Design the lid of a flat gearbox that turns a side brush on a robot vacuum cleaner. The lid closes the box from above and carries the motor. One design serves both sides, 200,000 a year.

Lengths run from the brush spindle toward the motor; heights are from the case's rim.

- Case: outside radii of 15, 15.05 and 12.8 mm about 0, 14.75 and 29.5 mm; the cavity is 1.5 mm smaller all round. Two ears, at −18.6 and 45.5 mm, lie over chassis posts for 2.6 mm screws.
- Spindle: a 2.3 mm journal from −0.15 to 1.6 mm.
- Gear pin at 14.75 mm: 2 mm thick, ending at 0.8 mm. Its gear ends at −1.5 mm.
- Motor at 29.5 mm: a 24.4 mm can of 29 g standing on the lid, with a 6.2 mm boss and M2 holes 17 mm apart, across the box. Its screws are 4 mm long.

The brush can load the gear pin with 7.5 N. Hair and dust must stay out.

Three shafts must keep their distances, so the lid is moulded in glass-filled nylon, with every seat formed in one tool.

It is a 1.6 mm plate with the case's outline and ears. The two screws that hold the gearbox to the chassis also clamp the lid. Through 1.6 mm, the motor's 4 mm screws still have 2.4 mm of thread.

A rib 1 mm high runs just inside the case with 0.1 mm of room. It locates the lid and makes a stepped joint against dust. The rib is left out beside the motor: the screw heads reach 10.5 mm from the motor's axis and would strike it.

Over the gear pin a 4.6 mm boss reaches down to 0.15 mm above the gear. It lengthens the pin's seat and limits the gear's end play. The seat is blind, so the pin cannot climb out. The spindle's journal runs in a plain 2.4 mm hole. Pin and journal holes have lead-ins, because the lid goes on blind over both.

The model, in CadQuery:

```python
"""Side gear lid. Here z = 0 is the floor under the robot; the case's rim, from which the brief measures, lies at z = 33.8."""

import math
import cadquery as cq


def polar(r, angle, at=(0, 0)):
    return (at[0] + r * math.cos(math.radians(angle)), at[1] + r * math.sin(math.radians(angle)))


SIDES = (-1, 1)  # either side of the box's long axis
PASS = {2.2: 2.5, 2.6: 2.9, 2.9: 3.2}  # clearance holes for tapping screws, by screw size
GEAR_PIN_D = 2
GEAR_PIN_SEAT = GEAR_PIN_D + 0.02
SIDE_MODULE = 0.5
SIDE_TEETH = (9, 50)
SIDE_STEP = SIDE_MODULE * sum(SIDE_TEETH) / 2
SIDE_EAR_U = (-18.6, 2 * SIDE_STEP + 16)
SIDE_RIM = 33.8
SIDE_WALL = 1.6
SIDE_R = 15
SIDE_NOSE_R = 12.8
SIDE_GEAR_Z, SIDE_GEAR_W, SIDE_PIN_Z = 26, 2.8, (24.6, 34.6)
SIDE_MOTOR = (24.4, 18.3, 2, 6, 17)  # 310 can


def plane_at(z):
    return cq.Workplane("XY", origin=(0, 0, z))


def side_outline(t):
    """The outline of a band round three circles, drawn at the rim and set in by t."""
    waist, nose = (SIDE_STEP, 0), (2 * SIDE_STEP, 0)
    r, waist_r, nose_r = SIDE_R - t, SIDE_R + 0.05 - t, SIDE_NOSE_R - t
    a = math.degrees(math.acos((r - waist_r) / SIDE_STEP))
    b = math.degrees(math.acos((waist_r - nose_r) / SIDE_STEP))
    return (
        plane_at(SIDE_RIM)
        .moveTo(*polar(r, a))
        .threePointArc((-r, 0), polar(r, -a))
        .lineTo(*polar(waist_r, -a, waist))
        .threePointArc(polar(waist_r, -(a + b) / 2, waist), polar(waist_r, -b, waist))
        .lineTo(*polar(nose_r, -b, nose))
        .threePointArc(polar(nose_r, 0, nose), polar(nose_r, b, nose))
        .lineTo(*polar(waist_r, b, waist))
        .threePointArc(polar(waist_r, (a + b) / 2, waist), polar(waist_r, a, waist))
        .close()
    )


def side_flange():
    ears = [(u, 0) for u in SIDE_EAR_U]
    rim = plane_at(SIDE_RIM)
    return (
        side_outline(0).extrude(SIDE_WALL)
        .union(rim.pushPoints(ears).circle(6.4 / 2).extrude(SIDE_WALL))
        .union(rim.center(sum(SIDE_EAR_U) / 2, 0).rect(SIDE_EAR_U[1] - SIDE_EAR_U[0], 6.3).extrude(SIDE_WALL))
        .cut(rim.pushPoints(ears).circle(PASS[2.6] / 2).extrude(SIDE_WALL))
    )


def side_motor_screws():
    return [(2 * SIDE_STEP, s * SIDE_MOTOR[4] / 2) for s in SIDES]


boss_z = SIDE_GEAR_Z + 2 * SIDE_GEAR_W + 0.85

# locating ridge under the flange
ridge = (
    side_outline(SIDE_WALL).extrude(-1)
    .cut(side_outline(SIDE_WALL + 1).extrude(-1))
    .cut(plane_at(SIDE_RIM).center(2 * SIDE_STEP, 0).rect(7, 30).extrude(-1))
)

# boss for the gear pin
boss = plane_at(boss_z).center(SIDE_STEP, 0).circle(4.6 / 2).extrude(SIDE_RIM - boss_z)

lid = (
    side_flange()
    .union(ridge)
    .union(boss)
    .cut(plane_at(SIDE_RIM).circle(2.4 / 2).extrude(SIDE_WALL))
    .cut(plane_at(SIDE_RIM).center(2 * SIDE_STEP, 0).circle(6.3 / 2).extrude(SIDE_WALL))
    .cut(plane_at(SIDE_RIM).pushPoints(side_motor_screws()).circle(2.2 / 2).extrude(SIDE_WALL))
    .cut(plane_at(boss_z).center(SIDE_STEP, 0).circle(GEAR_PIN_SEAT / 2).extrude(SIDE_PIN_Z[1] + 0.05 - boss_z))
)

# lead-ins at the mouths of the pin holes
lid = lid.faces("<Z").edges(cq.selectors.RadiusNthSelector(0)).chamfer(0.3)
lid = lid.edges(cq.selectors.NearestToPointSelector((0, 0, SIDE_RIM))).chamfer(0.3)

result = lid
```
